A tracked robot's nose overhangs its front wall. One part a year must close the underside between them and brace the bulkhead that holds the track tensioners.

Datum: x from the middle, y rearward, z above ground, in mm.

- Side panels: 417 apart.
- Floor pan's front wall: outer face at y -440.8, top edge at z 168.
- Side panels' outline: upright at y -442 up to z 205, then forward and up to the bulkhead.
- Bulkhead: rear face at y -517, lower edge at z 236.
- Load: a kerb pushes the bulkhead rearward with 2.9 kN on each side, at z 269. The bulkhead's upper edge is held at z 339.
- A sensor with an M8 body looks forward at x 158, z 182.
- An M4 screw for the heat lining sits at x -110, z 178.
- Spray and radiant heat from the front.

The bulkhead is held at its top and at this sheet, so about 71% of the 5.8 kN arrives here: 4.1 kN. The sheet takes it best in its own plane. It is therefore one piece with a single 65° bend: a short upright wall, then a slope 83 mm long that runs at 25° to the bulkhead's lower edge.

Along the slope the push is 4.5 kN. Over 417 x 1.2 mm that averages 9 MPa, while a strip this long and thin would buckle at about 39 MPa. So 1.2 mm DC01 is enough, laser cut and folded, and it welds easily to its neighbours all along.

The upright wall reaches down to z 162 and overlaps the floor pan by 6 mm on the outside, so water runs off the seam. The sensor has a 9 mm hole and the lining screw a 4.5 mm one.

The model, in CadQuery:

```python
"""Chin. It is welded all along to belly, side panels and bulkhead, whose lower edge it braces; drawn in the front view, with its outer face at z = 0."""

import math

import cadquery as cq

CLEAR = {3: 3.4, 4: 4.5, 6: 6.6, 8: 9, 10: 11, 14: 15.5, 16: 17}  # clearance holes by thread
HULL_HALF = 210
WALL_T = 1.5
SKIN_T = 1.2
BEND_R = 1.5
INNER = HULL_HALF - WALL_T
FRONT_Y = -442
FRONT_KNEE_Z = 205
SEAM_Z = 162
BULKHEAD_Y, BULKHEAD_T, BULKHEAD_LOW = -520, 3, 236
BULKHEAD_BACK, CHIN_TOP = BULKHEAD_Y + BULKHEAD_T, BULKHEAD_LOW + 4
LINER_SCREW_AT = (-110, 178)
FLAME_AT = (158, 182)

depth = FRONT_Y - BULKHEAD_BACK
bend = math.atan2(depth, CHIN_TOP - FRONT_KNEE_Z)
knee = (FRONT_KNEE_Z, 0)
other_knee = (FRONT_KNEE_Z + SKIN_T * math.tan(bend / 2), -SKIN_T)

chin = (
    cq.Workplane("YZ")
    .polyline([
        (CHIN_TOP, depth),
        knee,
        (SEAM_Z, 0),
        (SEAM_Z, -SKIN_T),
        other_knee,
        (CHIN_TOP + SKIN_T * math.sin(bend), depth - SKIN_T * math.cos(bend)),
    ])
    .close()
    .extrude(INNER, both=True)
    .edges(cq.selectors.NearestToPointSelector((0, *other_knee)))
    .fillet(BEND_R + SKIN_T)
    .edges(cq.selectors.NearestToPointSelector((0, *knee)))
    .fillet(BEND_R)
)

for d, place in ((CLEAR[8], FLAME_AT), (CLEAR[4], LINER_SCREW_AT)):
    chin = chin.copyWorkplane(cq.Workplane("XY")).pushPoints([place]).hole(d)

result = chin
```
